- Folding corkscrew for a pocket knife whose handle serves as the cross-grip.
- Datum: its pivot, a 2.6 mm pin. With the corkscrew stowed, x runs along the cutaway's floor and y away from it.
- The shank turns in a 3 mm slot between steel liners.
- The floor is at y = −2.6. The butt's wall rises from x = 40.1 at the floor to x = 42.7 at y = 2.8. Toward the pivot, the liners end in a slope from x = 11.7 at the floor to x = 8.3 at y = 2.5.
- A spring seat, tilted 9.5° to the floor (rising toward the butt), presses from below with 130 N at 3 mm from the pivot. It can yield 0.5 mm more.
- It opens by 95° and must then rest its back, 3.5 mm from the pivot, on a fixed corner of the handle.
- Stowed, it takes at least 5 N at the point to lift.
- Corks are 38 to 54 mm long in an 18.5 mm bore; at least 25 mm must be gripped. Pull: 500 N, no permanent set.
- Wine and damp. 2,000 a year.

All of the pull passes from worm to shank, so I avoid a joint there and cut both from one bar of 420 stainless. The shank is milled, the worm thread-milled with a disc cutter, and the piece hardened to about 52 HRC.

The worm has 4.5 turns at 6.2 mm pitch, so 27.9 mm enters the cork. It is 6.6 mm across and clears the floor by 0.8 mm. The wire fills in to the axis, where the cutter runs out. The last 3.8 mm tapers to a point, which the half turn leaves facing the floor when stowed.

The shank is 2.9 mm thick and set at 9.5° to the worm, to suit the seat. Its round head, 3.5 mm in radius, has two flats at 3 mm, 95° apart. Each ends 1.8 mm from the centre line, so the spring holds with 130 × 1.8 = 234 N mm, or 6 N at the point, 38.6 mm out.

I estimate 800 MPa in the worm at 500 N. A sample must prove it.

CAD program (FreeCAD, mm):

```python
"""Corkscrew."""

import FreeCAD as App
import Part
from FreeCAD import Vector
from math import cos, pi, sin

SPRING_T = 3
TANG_T = SPRING_T - 0.1  # the shank is ground to thickness, so that it runs free between the liners
PIN_D = 2.6
PLAY = 0.1
WORM_TILT, SCREW_SWING = -9.5, 95  # the worm's slope from the spring seat, and the angle by which it opens
CAM_R, SHANK_FLAT = 3.5, 3  # the shank's round head, and the two flats on it that hold it shut and open
SHANK_L = 8.2  # to the neck
WORM_X, WORM_Y, PITCH, TURNS = 10.7, 1.5, 6.2, 4.5  # the axis at the first crest; right-handed
WIRE, NECK, POINT = (1.55, 1.75, 2.15), (1.1, 2.2, 1.3), (2.4, 0.15, 0.2)  # ovals across the axis: centre from it, radial and tangential half axis
NECK_L, WORM_L, POINT_L = WORM_X - SHANK_L, PITCH * TURNS, 3.8  # the wire is round outside, but fills in to the axis, where the cutter runs out


def worm_oval(x, count=24):
    """Points round the wire, x past the first crest: the neck eases into the coil, and this tapers to the point."""
    neck, point = max((NECK_L - x) / (2 * NECK_L), 0) ** 2, max(1 - (WORM_L - x) / POINT_L, 0) ** 1.5
    centre, radial, tangential = (w + (n - w) * neck + (p - w) * point for w, n, p in zip(WIRE, NECK, POINT))
    turn = 2 * pi * (x + NECK_L * neck) / PITCH
    points = []
    for k in range(count + 1):
        a = 2 * pi * k / count
        y, z = centre + radial * cos(a), tangential * sin(a)
        points.append(Vector(x, y * cos(turn) - z * sin(turn), y * sin(turn) + z * cos(turn)))
    return points


def worm(steps=60):
    """Two flanks, lofted over lines that wind along the wire."""
    ovals = [worm_oval((NECK_L + WORM_L) * k / steps - NECK_L) for k in range(steps + 1)]
    lines = []
    for points in zip(*ovals):
        curve = Part.BSplineCurve()
        curve.interpolate(Points=list(points), Parameters=[float(k) for k in range(steps + 1)])
        lines.append(Part.Wire([curve.toShape()]))
    flanks = [
        Part.makeLoft(half, False, False, False, 8).Faces[0]
        for half in (lines[:len(lines) // 2 + 1], lines[len(lines) // 2:])
    ]
    ends = [
        Part.Face(Part.Wire([sorted(flank.Edges, key=lambda e: e.CenterOfMass.x)[end] for flank in flanks]))
        for end in (0, -1)
    ]
    skin = Part.makeCompound(flanks + ends)
    skin.sewShape(1e-4)
    solid = Part.Solid(skin.Shells[0])
    if solid.Volume < 0:
        solid.reverse()
    return solid


origin, axis = Vector(0, 0, 0), Vector(0, 0, 1)

bar = Part.makeBox(2 * SHANK_L, 2 * CAM_R, TANG_T, Vector(0, -CAM_R, -TANG_T / 2))
bar = bar.rotated(origin, axis, -WORM_TILT)
part = (
    Part.makeCylinder(CAM_R, TANG_T, Vector(0, 0, -TANG_T / 2))
    .fuse(bar)
    .common(Part.makeBox(2 * SHANK_L, 2 * SHANK_L, 2 * TANG_T, Vector(-SHANK_L, -SHANK_L, -TANG_T)))
)
for swing in (0, SCREW_SWING):
    flat = Part.makeBox(CAM_R, 3 * SHANK_L, 2 * TANG_T, Vector(SHANK_FLAT, -1.5 * SHANK_L, -TANG_T))
    part = part.cut(flat.rotated(origin, axis, 270 - WORM_TILT - swing))
part = part.cut(Part.makeCylinder((PIN_D + PLAY) / 2, 2 * TANG_T, Vector(0, 0, -TANG_T)))
part = part.removeSplitter()
part = part.fuse(worm().translated(Vector(WORM_X, WORM_Y, 0)))

result = part
Part.show(result)
```
